We need the frame that closes a drone's nose, 300 a year. It carries the power board and its cover, and stops the battery. Datum: the side frames' front plane, x from the middle, y up from the board's middle, z forward.

- Side frames: ends at x ±38 to ±43, M2.5 threads at (±40.5, -7) and (±40.5, 11).
- Board: back at z 8, M2.5 screws at (±23.5, -0.5) and (±32.5, 13).
- Cover: 96 wide, rim at z 8, M2.5 screws at (±44, 2).
- Lead housing: passes rearward at x -19.6 to -1.4, up to y 6.6, its leads dropping away below. Its lug ends at z 2; a 2.2 mm screw enters it from behind at (-15, 13).
- Foam pads, 15 x 13, bear on z 0 at (±28, -7).
- Battery: 1.93 kg, x ±37.5, y -57 to 17. Stop it at z -5, at 10 g.

The deck lies at y 18. The board's heat leaves sideways.

The battery sets the strength: 1.93 kg at 10 g is 190 N, 95 N a side. I put the two stops, 9 x 8 mm and 5 mm tall, at x ±32.5, only 8 mm inside the side frames' screws. The moment is then 760 N·mm.

The leads need an arch, 40 mm wide and open below. That leaves a bridge 8.5 mm high and 2 mm thick, with the housing's 2.4 mm screw hole in it. There the stress is about 187 MPa. 7075-T6 yields near 500 MPa, so the plate can stay at 2 mm.

It is milled from one block, because stops and bosses stand on opposite faces. Six 5.5 mm bosses, tapped M2.5, reach z 8 for board and cover. The 2 mm side walls rise to the same plane and carry the cover's rim. Four slots through each wall let warm air out. A fifth, in the middle of the row, is blind: at 1.3 mm deep it stops short of the cover's screw.

CAD program (CadQuery, mm):

```python
"""Nose frame."""

import cadquery as cq

CHUTE_W, CHUTE_H = 76, 75  # the battery's opening
REAR_Y = 90
NOSE_Y = -104
CORNER = 2.1  # inside corners of milled windows and pockets
CLEAR = {2: 2.4, 2.5: 2.9, 3: 3.4}  # clearance holes
WEB = 5
NOSE_SCREWS_Z = (315, 333)
DECK_BOSS = 5.5
NOSE_FRAME_W, NOSE_FRAME_Z, NOSE_FRAME_T, NOSE_FRAME_DEEP, NOSE_EAR = 96, (308, 339.5), 2, 8, 2
NOSE_ARCH_W, NOSE_ARCH_Z = 40, 331  # the way of the main leads
NOSE_VENTS, NOSE_VENT_PITCH, NOSE_VENT_SIZE, NOSE_VENT_DEEP = 5, 4, (4.4, 2), 2.3
NOSE_VENT_BLIND = 1.3  # the middle one stops short of the cover's screw
PDB_Z = 322
PDB_SCREWS = ((23.5, -0.5), (32.5, 13))
INLET_X = (-15, -6)
INLET_SCREW_Z = 335
COVER_SCREW_X = 44
COVER_SCREW_Z = 324
PACK_SIZE = (CHUTE_W - 1, 188, CHUTE_H - 1)
STOP_SIZE, STOP_AT, STOP_GAP = (9, 8), (32.5, 327), 1  # two bosses beside the nose frame's screws stop the pack so far ahead of its latched place
FRAME_X = CHUTE_W / 2 + WEB
FRAME_SCREW_X = FRAME_X - WEB / 2
PACK_Y = REAR_Y - PACK_SIZE[1]
STOP_H = PACK_Y - STOP_GAP - NOSE_Y

BOTTOM = NOSE_FRAME_Z[0] - PDB_Z
HEIGHT = NOSE_FRAME_Z[1] - NOSE_FRAME_Z[0]


def both(points):
    """Each point and its mirror image across x = 0."""
    return [(s * x, y) for x, y in points for s in (1, -1)]


def nose_frame_ears():
    """The raised ends that carry the cover, and the board's bosses; x across, y up from the board's middle."""
    inner = NOSE_FRAME_W / 2 - NOSE_EAR
    screw_y = COVER_SCREW_Z - PDB_Z
    boss = (
        cq.Workplane("XY")
        .center(COVER_SCREW_X, screw_y)
        .circle(DECK_BOSS / 2)
        .extrude(NOSE_FRAME_DEEP)
    )
    ear = (
        cq.Workplane("XY", origin=(inner, BOTTOM, 0))
        .box(NOSE_EAR, HEIGHT, NOSE_FRAME_DEEP, centered=False)
        .union(boss)
        .edges("|Z")
        .edges(cq.selectors.BoxSelector(
            (inner - 0.01, screw_y - DECK_BOSS / 2, -1),
            (inner + 0.01, screw_y + DECK_BOSS / 2, NOSE_FRAME_DEEP + 1),
        ))
        .fillet(1.6)
    )
    bosses = cq.Workplane("XY").pushPoints(both(PDB_SCREWS)).circle(DECK_BOSS / 2).extrude(NOSE_FRAME_DEEP)
    return bosses.union(ear).union(ear.mirror("YZ"))


def nose_arch():
    """The way of the main leads, open below."""
    y0 = BOTTOM - 2 * CORNER - 1
    return (
        cq.Workplane("XY", origin=(0, y0, 0))
        .box(NOSE_ARCH_W, NOSE_ARCH_Z - PDB_Z - y0, NOSE_FRAME_T, centered=(True, False, False))
        .edges("|Z")
        .fillet(CORNER)
    )


def pack_stops():
    return (
        cq.Workplane("XY")
        .pushPoints(both([(STOP_AT[0], STOP_AT[1] - PDB_Z)]))
        .rect(*STOP_SIZE)
        .extrude(-STOP_H)
        .edges("|Z")
        .fillet(1.5)
    )


def nose_vents():
    """The slots in each side wall: y and z of the middle, and depth."""
    steps = [k - (NOSE_VENTS - 1) / 2 for k in range(NOSE_VENTS)]
    return [(COVER_SCREW_Z - PDB_Z + NOSE_VENT_PITCH * step, (NOSE_FRAME_T + NOSE_FRAME_DEEP) / 2, NOSE_VENT_DEEP if step else NOSE_VENT_BLIND) for step in steps]


frame = (
    cq.Workplane("XY", origin=(0, BOTTOM, 0))
    .box(NOSE_FRAME_W, HEIGHT, NOSE_FRAME_T, centered=(True, False, False))
    .union(nose_frame_ears())
    .union(pack_stops())
    .cut(nose_arch())
)

for y, z, deep in nose_vents():
    for x in (NOSE_FRAME_W / 2, -NOSE_FRAME_W / 2):
        frame = frame.cut(
            cq.Workplane("YZ", origin=(x, y, z)).slot2D(*NOSE_VENT_SIZE, angle=90).extrude(deep, both=True)
        )

result = (
    frame.copyWorkplane(cq.Workplane("XY", origin=(0, 0, NOSE_FRAME_DEEP)))
    .pushPoints(both([(FRAME_SCREW_X, z - PDB_Z) for z in NOSE_SCREWS_Z]))
    .hole(CLEAR[2.5])
    .pushPoints(both([*PDB_SCREWS, (COVER_SCREW_X, COVER_SCREW_Z - PDB_Z)]))
    .hole(2.5)
    .pushPoints([(INLET_X[0], INLET_SCREW_Z - PDB_Z)])
    .hole(CLEAR[2])
)
```
